We need the piece that ends the swing of a robot arm, 3,000 a year. It hangs under the turning turret and meets a fixed pin after 170° to 172° either way.

Datum: the swing axis and the turret's underside, heights negative downward. The turret has a slot 70.6 mm long across the radius and 5 mm deep, starting at radius 141 and open outward. In its floor are two M10 threads, 52 mm apart, on a straight line across the radius whose middle is at radius 158. The pin stands at radius 160 with a 28 mm urethane sleeve from -71 to -50. Under the sleeve is a 36 mm collar, its top at -71. A reducer fills everything inside radius 140.

A crash puts 34 kN sideways on the piece at the sleeve. Up to there it should hold; beyond that it may bend, as it is cheap to renew. The cell is full of grinding dust.

The dog must be strong up to 34 kN and then give way before dearer parts do. A ductile S355 plate, 20 mm thick and laser-cut, does that.

It is a T. The 70 mm foot lies in the slot, whose ends take the shear. The arm tapers from 30 mm at the foot to 22 mm at the tip, and ends 1 mm above the collar. From mid-sleeve to the foot is 44 mm. At this thickness S355 yields at 345 MPa. The root starts to yield at about 23 kN and bends through at 20 × 30² / 4 × 345 / 44 = 35 kN, so a full blow already leaves a small set.

Two M10 screws go up through the foot, which is 21 mm high. The blow tries to tip the foot and pulls the far screw with about 35 kN; class 12.9 stands 56 kN. Their 11 mm holes run along the plate and leave 4.5 mm each side. There is also a 9 mm hole in the arm. Tumbling breaks the edges before powder coating.

The model, in OpenSCAD:

```openscad
// Stop dog.
//
// X runs across the radius, Y up and Z outward. y = 0 is the top of the foot, on the slot's floor, 5 mm above the turret's underside; z = 0 is the inner face, 148 mm from the swing axis.

$fn = 96;
eps = 0.01;

clearance = 11;  // for M10
dog_foot = [35, 21];
dog_side = [[dog_foot[0], 0, 0], [dog_foot[0], -dog_foot[1], 1], [15, -dog_foot[1], 2.5], [11, -75, 6]];  // x, y, corner radius
dog_t = 20;
dog = concat(
    [for (p = dog_side) [-p[0], p[1], p[2]]],
    [for (k = [len(dog_side) - 1 : -1 : 0]) dog_side[k]]
);
dog_hole = [0, -41, 9];  // x, y, diameter
dog_bolts = [-26, 26];
dog_bolt_z = 10;

function xy(p) = [p[0], p[1]];
function unit(v) = v / norm(v);

// The points of a corner at here, rounded by r.
function corner(before, here, after, r) =
    r == 0 ? [here] :
    let (
        back = unit(before - here),
        on = unit(after - here),
        half = acos(back * on) / 2,
        centre = here + unit(back + on) * r / sin(half),
        first = here + back * r / tan(half) - centre,
        start = atan2(first[1], first[0]),
        turn = sign(cross(on, back)) * (180 - 2 * half),
        steps = ceil($fn * abs(turn) / 360)
    )
    [for (i = [0 : steps]) let (a = start + turn * i / steps) centre + r * [cos(a), sin(a)]];

// A face inside points [x, y, corner radius].
module outline(points) {
    n = len(points);
    polygon([
        for (k = [0 : n - 1])
            each corner(xy(points[(k + n - 1) % n]), xy(points[k]), xy(points[(k + 1) % n]), points[k][2])
    ]);
}

difference() {
    linear_extrude(dog_t)
        outline(dog);

    // Bolt holes, up through the foot
    for (x = dog_bolts)
        translate([x, -dog_foot[1] - eps, dog_bolt_z])
            rotate([-90, 0, 0])
                cylinder(d = clearance, h = dog_foot[1] + 2 * eps);

    translate([dog_hole[0], dog_hole[1], -eps])
        cylinder(d = dog_hole[2], h = dog_t + 2 * eps);
}
```
